- Holds a ballast bar where it passes through the side wall of a robot's torso.
- Datum: the wall's outer face and the bar's axis.
- Bar: Ø28 steel tube, held by a second support like this one on the far wall. It must not slide or turn.
- Wall: 8 mm aluminium with a Ø29 hole, and four M5 threads on a 60 mm circle, at 45° to the upright.
- A 10 kg barbell plate with a Ø130 hub, 50 mm thick, is pushed up against the outside of this part and clamped there. Nothing may stand out under it.
- In a running step the plate weighs 2.4 times as much, about 240 N.
- The plates are changed often, with hand tools.
- Four a year.

The plate needs a flat face to lean on and the thin wall needs its load spread, so the part is a plain disc, 76 mm across and 14 mm thick. It is turned from 6061 bar; the load is small and calls for nothing stronger. The plate's middle lies 14 + 25 = 39 mm from the wall, so a running step brings about 240 × 0.039 = 9.4 N·m.

The bore is 28.1 mm, which lets the bar slide in by hand and guides it over 14 mm.

Four M5 heads are sunk 5.5 mm, just under the face, so the hub lies flat. With 8.5 mm left beneath them, M5 × 16 screws use 7.5 mm of the wall's thread.

An M6 set screw from the rim holds the bar. The hole's outer 12 mm are plain, and only the inner part is threaded. A long key reaches it from above, between wall and plate, so the bar can be released without taking the flange off.

The model, in CadQuery:

```python
"""Bar flange. z = 0 lies on the wall; Z points outward along the bar, and X up."""

import cadquery as cq

LEAD = 0.4  # lead-in chamfer
CLEAR = {3: 3.4, 4: 4.5, 5: 5.5, 6: 6.6}
COUNTERBORE = {3: 6.5, 4: 8, 5: 9.5, 6: 11}
BAR_D = 28
BAR_FLANGE = 14
BAR_FLANGE_PCD = 60


def bored(x, z, d, depth):
    """A round cutter running inward along -X from the plane at x."""
    return cq.Workplane("YZ", origin=(x, 0, z)).circle(d / 2).extrude(-depth)


piece = (
    cq.Workplane("XY")
    .circle(76 / 2)
    .circle((BAR_D + 0.1) / 2)
    .extrude(BAR_FLANGE)
    .edges("%CIRCLE")
    .chamfer(LEAD)
    .faces(">Z")
    .workplane(origin=(0, 0, 0))
    .polarArray(BAR_FLANGE_PCD / 2, 45, 360, 4)
    .cboreHole(CLEAR[5], COUNTERBORE[5], 5.5)
)

result = (
    piece
    .cut(bored(38, BAR_FLANGE / 2, CLEAR[6], 12))
    .cut(bored(38, BAR_FLANGE / 2, 6, 28))
)
```
